The camera lift stands on a 12 mm octagonal plate, 345 mm across flats, and comes off the dolly together with it. Two people need something to hold, one at the front and one at the back.

Datum is the plate's top, at its centre. Countersunk M6 holes come up through the plate at x ±56, y ±162; its edge is at y ±172.5 and the lift's housing ends at y ±80. In low shots the lift is left off and the head's arm sweeps over the plate 73 mm up, so stay below that.

Lift and head weigh about 30 kg. Assume one handle may briefly take all of it, 300 N. It is bare-hand work, often in a hurry. Quantity: 120 a year.

A hand needs room for four fingers, and the arm overhead allows less than 73 mm. An arch 126 mm wide and 40 high gives an opening of 98 × 29 mm and leaves 33 mm under the arm.

The bar over the hand is 11 mm high and 14 thick, with a section modulus of 249 mm³ after its edges are rounded. With 300 N at mid-span between legs 112 mm apart, and no help from the corners, the stress is 300 × 112 / 4 / 249 = 34 MPa, so 6061-T6 has plenty in hand.

It is milled as a flat profile from plate, with the outer corners rounded to 16 mm and the inner ones to 9, then anodised. The 14 mm square legs stand right over the plate's holes. Each has an M6 thread 15 mm deep from below, so no screw head meets the hand.

If the edges along the bar and legs were square, 300 N would press them into bare fingers. So they are rounded to 3 mm on both faces, outside and inside the arch; only the undersides of the feet keep theirs, and stand flat on the plate. That takes the bar's section modulus from 282 to 249 mm³ and its stress from 30 to 34 MPa, which is still low.

CAD program (FreeCAD, mm):

```python
"""Plate handle. The origin is midway between its feet, on the plate's top: at x 0, y 162 or -162 from the plate's centre."""

import FreeCAD as App
import Part
from FreeCAD import Vector

SIDES = (-1, 1)
PITCH = {3: 0.5, 4: 0.7, 5: 0.8, 6: 1, 8: 1.25, 10: 1.5}
LOOP_W, LOOP_H, LOOP_T, LOOP_BAR = 126, 40, 14, 14


def arch(width, height, radius):
    """A block standing on z 0, with its two upper corners rounded."""
    block = Part.makeBox(width, LOOP_T, height, Vector(-width / 2, -LOOP_T / 2, 0))
    corners = [
        e for e in block.Edges
        if abs(e.CenterOfMass.y) < 1e-3
        and abs(e.CenterOfMass.z - height) < 1e-3
        and abs(abs(e.CenterOfMass.x) - width / 2) < 1e-3
    ]
    return block.makeFillet(radius, corners)


def drill(shape, places, d, depth):
    for place in places:
        shape = shape.cut(Part.makeCylinder(d / 2, depth, place))
    return shape


def tap(shape, places, m, depth, spare=3):
    """A blind tapped hole, drilled some pitches deeper than its thread."""
    shape = drill(shape, places, m, depth)
    return drill(shape, places, m - PITCH[m], depth + spare * PITCH[m])


LOOP_SCREW_X = [sx * (LOOP_W - LOOP_BAR) / 2 for sx in SIDES]

handle = arch(LOOP_W, LOOP_H, 16).cut(arch(LOOP_W - 2 * LOOP_BAR, LOOP_H - 11, 9))
rims = [
    e for e in handle.Edges
    if abs(abs(e.CenterOfMass.y) - LOOP_T / 2) < 1e-3 and e.CenterOfMass.z > 1
]
handle = handle.makeFillet(3, rims)  # for bare fingers; the feet stay flat
handle = tap(handle, [Vector(x, 0, 0) for x in LOOP_SCREW_X], 6, 15)

result = handle
Part.show(result)
```
